A therapy robot's crank swings the patient's fist about the wrist, with the grip's force sensor 75 mm from the flexion axis. Heights are from its underside, which lies 1 mm above a crossbar. On the axis, a 16 mm spindle stands 16 mm high, with an M8 thread in its end, countersunk to 10.6 mm to clear the tip of the screw's sunk head, and a side flat 7 mm from its centre over the top 7 mm. The sensor is 25 mm across and 21.6 high, with three M3 threads on a 16 mm circle, a 6 mm pilot bore and a 3 mm pin hole in its foot; its lead leaves towards the axis, 14 mm above the foot. A plug under the crank centres the sensor with a 6 mm pilot through the crank; its flange, 32 mm across and 7 mm thick, takes the heads of the sensor's three screws and passes through a recess 6.5 mm deep in the crossbar's top. The fist spans 30 to 120 mm high and may touch only the sensor's upper end and what it carries. A 4 mm stop pin, standing 13 mm out under the crank, must meet the crossbar's front face, 20 mm from the axis, at 72 degrees one way and 62 the other. The hand pushes with 50 N. Ten a year.

The fist reaches down to 30 mm, so a sensor standing on top of the crank would be touched on its side. I sink it into a 26 mm pocket with a 5 mm floor: its top is then at 26.6 mm, just above the 24 mm crank, and 0.5 mm of air keeps the wall from bearing on it.

The crank is milled from 6061-T6 plate, 32 mm wide, which leaves 3 mm round the pocket. A 13 mm channel takes the lead towards the hub, and a side hole lets a cable tie hold it.

The spindle's seat is 16.5 mm deep under a 3.5 mm web, so the M8 screw draws the hub down and not onto the spindle's end. A set screw on the flat fixes the angle.

The stop pin's centre must be 22 mm ahead of the axis at both ends of a 134 degree swing. That puts it at 22 / cos 67 = 56 mm radius, 5 degrees off the middle.

CAD program (CadQuery, mm):

```python
"""Crank. The force sensor stands on the floor of a pocket, clear of its wall, so that the hand can touch the measuring side only."""

import math
import cadquery as cq


def polar(radius, degrees):
    return radius * math.cos(math.radians(degrees)), radius * math.sin(math.radians(degrees))


GRIP_R = 75  # flexion axis to grip
FLEXION = 70
EXTENSION = 60
OVERRUN = 2
CLEAR = {2.5: 2.9, 3: 3.4, 4: 4.5, 5: 5.5, 6: 6.6, 8: 9}
SUNK_HEAD = 2.24  # ISO 10642: head over thread
DOWEL_D = 4
TIGHT_HOLE = 3.97  # for pins that stand free
LEAD_IN, REAM_STOCK, REAM_PAST = 0.5, 0.2, 0.5
LINK_W = 40
SPINDLE_D = 16
HUB_WEB, HUB_HOLE = 3.5, 12  # under the end screw's head, half a millimetre clear of the spindle's end
CRANK_W = 32
CRANK_T = 24
HUB_T = 20
HUB_STEP = 6
HUB_SCREW_Z = 13
HUB_RECESS = 18.5
CRANK_PIN_IN = 7
CRANK_PIN = polar((LINK_W + DOWEL_D) / 2 / math.cos(math.radians((FLEXION + EXTENSION) / 2 + OVERRUN)), (EXTENSION - FLEXION) / 2)
SENSOR_CIRCLE = 16
SENSOR_PILOT = 6
SENSOR_HOLES = [polar(SENSOR_CIRCLE / 2, a) for a in (0, 120, 240)]
SENSOR_LEAD = (7, 4, 14)  # its boss: across, proud, height
SENSOR_FLOOR, SENSOR_POCKET = 5, 26
SENSOR_DOWEL = polar(SENSOR_CIRCLE / 2, 60)
SENSOR_DOWEL_HOLE = 2.97
CHANNEL_FROM, CHANNEL_W, CHANNEL_FLOOR, CRANK_TIE_X, CRANK_TIE_HOLE = 20, 13, 11, 52, 4.5  # for the sensor's lead
TIE_T = 1.2


def seat(body, points, d, depth, lead=LEAD_IN):
    """Round holes with a 90 degree lead-in."""
    return body.pushPoints(points).cskHole(d, d + 2 * lead, 90, depth)


def reamed(body, points, d, depth):
    """Blind: the drill goes a little deeper than the reamer."""
    return seat(body, points, d, depth, 0.3).pushPoints(points).hole(d - REAM_STOCK, depth + REAM_PAST)


def under_sensor(points):
    """Seen from below, y runs the other way."""
    return [(GRIP_R + x, -y) for x, y in points]


LEAD_Z = SENSOR_FLOOR + SENSOR_LEAD[2]
UNDERSIDE = cq.Workplane(cq.Plane(origin=(0, 0, 0), xDir=(1, 0, 0), normal=(0, 0, -1)))
HUB_TOP = cq.Workplane("XY", origin=(0, 0, HUB_T))
CRANK_TOP = cq.Workplane("XY", origin=(0, 0, CRANK_T))
CRANK_LOCK = cq.Workplane("XZ", origin=(0, -CRANK_W / 2, HUB_SCREW_Z))
CRANK_TIE = cq.Workplane("ZX", origin=(CRANK_TIE_X, CRANK_W / 2, 2 * LEAD_Z - CRANK_T - TIE_T / 2))

hub_step = (
    cq.Workplane("XY")
    .box(CRANK_W, CRANK_W + 2, CRANK_T, centered=(False, True, False))
    .translate((HUB_STEP - CRANK_W, 0, HUB_T))
)
hub_recess = HUB_TOP.circle(HUB_RECESS / 2).extrude(CRANK_T - HUB_T)
channel = (
    cq.Workplane("XY", origin=((CHANNEL_FROM + CHANNEL_W / 2 + GRIP_R) / 2, 0, CHANNEL_FLOOR))
    .slot2D(GRIP_R - CHANNEL_FROM + CHANNEL_W / 2, CHANNEL_W)
    .extrude(CRANK_T)
)

crank = (
    cq.Workplane("XY", origin=(GRIP_R / 2, 0, 0))
    .slot2D(GRIP_R + CRANK_W, CRANK_W)
    .extrude(CRANK_T)
    .cut(hub_step)
    .cut(hub_recess)
)

# hub
crank = seat(crank.copyWorkplane(UNDERSIDE), [(0, 0)], SPINDLE_D, HUB_T - HUB_WEB)
crank = crank.copyWorkplane(HUB_TOP).pushPoints([(0, 0)]).cskHole(HUB_HOLE, SUNK_HEAD * 8, 90, HUB_WEB)
crank = crank.copyWorkplane(CRANK_LOCK).pushPoints([(0, 0)]).hole(4, CRANK_W / 2)

# sensor pocket and the channel for its lead
crank = seat(crank.copyWorkplane(CRANK_TOP), [(GRIP_R, 0)], SENSOR_POCKET, CRANK_T - SENSOR_FLOOR)
crank = crank.cut(channel)
crank = crank.copyWorkplane(CRANK_TIE).pushPoints([(0, 0)]).hole(CRANK_TIE_HOLE, CRANK_W / 2)

# holes from below
crank = crank.copyWorkplane(UNDERSIDE)
crank = seat(crank, under_sensor([(0, 0)]), SENSOR_PILOT, SENSOR_FLOOR, 0.3)
crank = seat(crank, under_sensor([SENSOR_DOWEL]), SENSOR_DOWEL_HOLE, SENSOR_FLOOR, 0.3)
crank = crank.pushPoints(under_sensor(SENSOR_HOLES)).hole(CLEAR[3], SENSOR_FLOOR)
crank = reamed(crank, [(CRANK_PIN[0], -CRANK_PIN[1])], TIGHT_HOLE, CRANK_PIN_IN)

result = crank
```
